In a toy car's frame, this member ties two upright plates together at the front and gives the deck something to screw to. From its own middle, the plates' inner faces must be held at x ±5. Each plate is 3 mm thick and has a slot 18.3 mm long (along y) and 3 mm high for it to pass through; the height is set to each batch's measured sheet thickness. The deck, 75 mm wide, lies directly on top, with a window 16.4 mm wide (along x) round the plates' tops, and two tapping screws with 2.3 mm thread come down through it at x ±20.5, y 0. Take half of a 50 N hand load, shared between those two points. Pupils fit it by hand without glue, in dry rooms; 20,000 a year.

The slots call for a flat piece 3 mm thick, and the plates' gap must come from the piece itself, since nobody measures during assembly. Laser cut plywood does both.

The body is 18 mm wide, 0.3 mm less than the slots' length. In the middle, two tongues 10 mm wide bring it to 26 mm, so they can't enter the slots. Each plate slides on until it meets them, and the gap is 10 mm. The tongues stop the plates only inward; outward the deck's window holds them, with 0.2 mm to spare on each side.

The body is 70 mm long and supports the deck almost to its edges. Outside a plate, 12.5 N at a 12.5 mm lever gives 156 N mm. The weakest section lies at the ends of the middle hole, x ±5, where the tongues' sides are free and only 4.5 mm of the body runs on at each side of the hole. These 9 × 3 mm of wood see 156 / (9 × 3² / 6) = 11.6 MPa. Plywood carries that with its face grain along the 70 mm, but across the grain three plies can break at about 10 MPa, so the pieces must be cut with the face grain along their length.

The pilot holes are 1.7 mm, so the 2.3 mm screws cut their own thread through the full thickness. A 10 × 9 mm hole is cut out of the middle.

The part in CadQuery (millimetres):

```python
"""Cross piece."""

import cadquery as cq

PLY = 3
KEEL_GAP = 10
CORNER_R = 3
DECK_SCREW_PITCH = 41
CROSS_W = 70
CROSS_L = 18
TONGUE_L = 26  # over both tongues
TONGUE_R = 1.5
CROSS_HOLE_L = 9
DECK_SCREW_PILOT = 1.7

# tongues, which set the keels' gap
tongues = (
    cq.Workplane("XY")
    .box(KEEL_GAP, TONGUE_L, PLY, centered=(True, True, False))
    .edges("|Z")
    .fillet(TONGUE_R)
)

cross = (
    cq.Workplane("XY")
    .box(CROSS_W, CROSS_L, PLY, centered=(True, True, False))
    .edges("|Z")
    .fillet(CORNER_R)
    .union(tongues)
    .faces(">Z")
    .workplane(origin=(0, 0, PLY))
    .rect(KEEL_GAP, CROSS_HOLE_L)
    .cutThruAll()
    .faces(">Z")
    .workplane(origin=(0, 0, PLY))
    .rarray(DECK_SCREW_PITCH, 1, 2, 1)
    .hole(DECK_SCREW_PILOT)
)

result = cross
```
